Tubular copper lugs with barrels of 6 to 21 mm are crimped against this movable seat, under 35 kN (proof 50 kN). An M18 screw pushes it from behind; its shoulder is the datum. Ahead of the shoulder stands a tip 7.8 mm in diameter and 7 mm long, with a groove 5 mm in diameter and 2.6 mm wide centred 4 mm out, which must draw the seat back. It slides 15 mm on a flat bed 13 mm below the screw's axis, steered by a groove 10 mm wide and 3.5 mm deep. From the shoulder's place at the smallest setting, the groove's round ends lie 37.5 mm ahead and 8 mm behind; the bed ends 15 mm behind, at a wall with a 4 mm corner radius. At the smallest setting a 6 mm wide indenter ends 21.5 mm ahead, and must stay 1.5 mm clear. The fixed jaw stands 41 mm ahead; with the screw 12.5 mm back, a 21 mm barrel must pass between jaw and seat. A mark 17 mm ahead is read on both sides. Site use; 3,000 yearly.

A V takes every barrel without loose dies. I mill it from rolled 42CrMo4 bar and harden it to 48 HRC.

Its root lies 20 mm ahead of the screw's shoulder, which gives the 1.5 mm gap. The body is 32 mm long, so the opening for the largest barrel is 41 + 12.5 − 32 = 21.5 mm. The V is 75° and 12 mm deep: a 21 mm barrel touches both flanks inside the mouth, and a 6 mm one lies in the 4 mm root radius. The root is countersunk both sides for short lugs' palms.

An 8 mm pocket takes the screw's tip, and an M4 set screw through the open side reaches into the tip's groove. It only pulls; the back face takes the crimping load. A 9.9 mm rail under the sole stops the seat from turning.

At 35 kN I estimate 780 to 1,000 MPa at the root: its life is finite, and 50 kN may yield it locally.

The model, in CadQuery:

```python
"""Nest: the movable seat, drawn at the smallest setting.

X is the screw's axis, with the screw's shoulder at X = 138; ahead is -X, and down to the bed is +Y.
"""

from math import radians, sin, tan
import cadquery as cq

FAR = 400


def wedge(x, tip, r, half_angle):
    """Outline rows of a round-ended wedge on the screw's axis, from x to its tip."""
    apex = tip - r + r / sin(radians(half_angle))
    half = (apex - x) * tan(radians(half_angle))
    return [(x, -half, 0), (apex, 0, r), (x, half, 0)]


NEST_X, NEST_T, NEST_HALF, HEEL_R, NEST_EDGE = (106, 138), 20, 12.9, 4.5, 1
VEE_X, VEE_R, VEE_ANGLE = 118, 4, 75
FLARE = 3  # the vee's bottom is countersunk from both sides, for the palm of a short lug
RAIL_W, RAIL_H, RAIL_END, RAIL_RAMP_R, RAIL_ROOT = 9.9, 2.1, 123, 6.5, 0.2
INDEX_X, INDEX_L, INDEX_DEEP = 121, 6, 0.4
VEE = wedge(NEST_X[0], VEE_X, VEE_R, VEE_ANGLE / 2)
NEST = [(NEST_X[0], NEST_HALF + RAIL_H, 0), (RAIL_END, NEST_HALF + RAIL_H, 0), (RAIL_END + RAIL_H, NEST_HALF, RAIL_RAMP_R),
        (NEST_X[1], NEST_HALF, HEEL_R), (NEST_X[1], -NEST_HALF, NEST_EDGE), (NEST_X[0], -NEST_HALF, 0)]
POCKET_D = 8
POCKET_DEEP = 7.5
POCKET_R = 1
NEST_SCREW_BACK = 4
NEST_SCREW = (4, 10, 2.5, 2, 2)  # set screw ISO 4028 (thread, length, dog, dog's length, socket); the dog runs in the tip's groove
NEST_SCREW_AT = (NEST_X[1] - NEST_SCREW_BACK, -NEST_HALF, 0)


def prism(rows, thickness):
    """A polygon with round corners, extruded evenly about the XY plane."""
    body = (
        cq.Workplane("XY", origin=(0, 0, -thickness / 2))
        .polyline([row[:2] for row in rows])
        .close()
        .extrude(thickness)
    )
    for x, y, r in rows:
        if r:
            body = body.edges(cq.selectors.NearestToPointSelector((x, y, 0))).fillet(r)
    return body


nest = prism([*VEE, *NEST], NEST_T)

# sole, either side of the rail
sole = (
    cq.Workplane("YZ", origin=(NEST_X[0], 0, 0))
    .pushPoints([(NEST_HALF + 5, side * (RAIL_W / 2 + 5)) for side in (1, -1)])
    .rect(10, 10)
    .extrude(FAR)
    .edges("|X")
    .fillet(RAIL_ROOT)
)
nest = nest.cut(sole)

# a fine line in each side, read against the scale
index = (
    cq.Workplane("XZ", origin=(0, NEST_HALF + 1, 0))
    .pushPoints([(INDEX_X, side * NEST_T / 2) for side in (1, -1)])
    .polygon(4, 2 * INDEX_DEEP)
    .extrude(INDEX_L + 1)
)
nest = nest.cut(index)

for side in (1, -1):
    flare = cq.Solid.makeCone(
        VEE_R + FLARE, 0, VEE_R + FLARE,
        pnt=cq.Vector(VEE_X - VEE_R, 0, side * NEST_T / 2),
        dir=cq.Vector(0, 0, -side),
    )
    nest = nest.cut(cq.Workplane(obj=flare))

pocket = (
    cq.Workplane("YZ", origin=(NEST_X[1], 0, 0))
    .circle(POCKET_D / 2)
    .extrude(-POCKET_DEEP)
    .faces("<X")
    .edges()
    .fillet(POCKET_R)
)
nest = nest.cut(pocket)

screw_hole = cq.Workplane("XZ", origin=NEST_SCREW_AT).circle(NEST_SCREW[0] / 2).extrude(-NEST_HALF)
nest = nest.cut(screw_hole)

result = nest
```
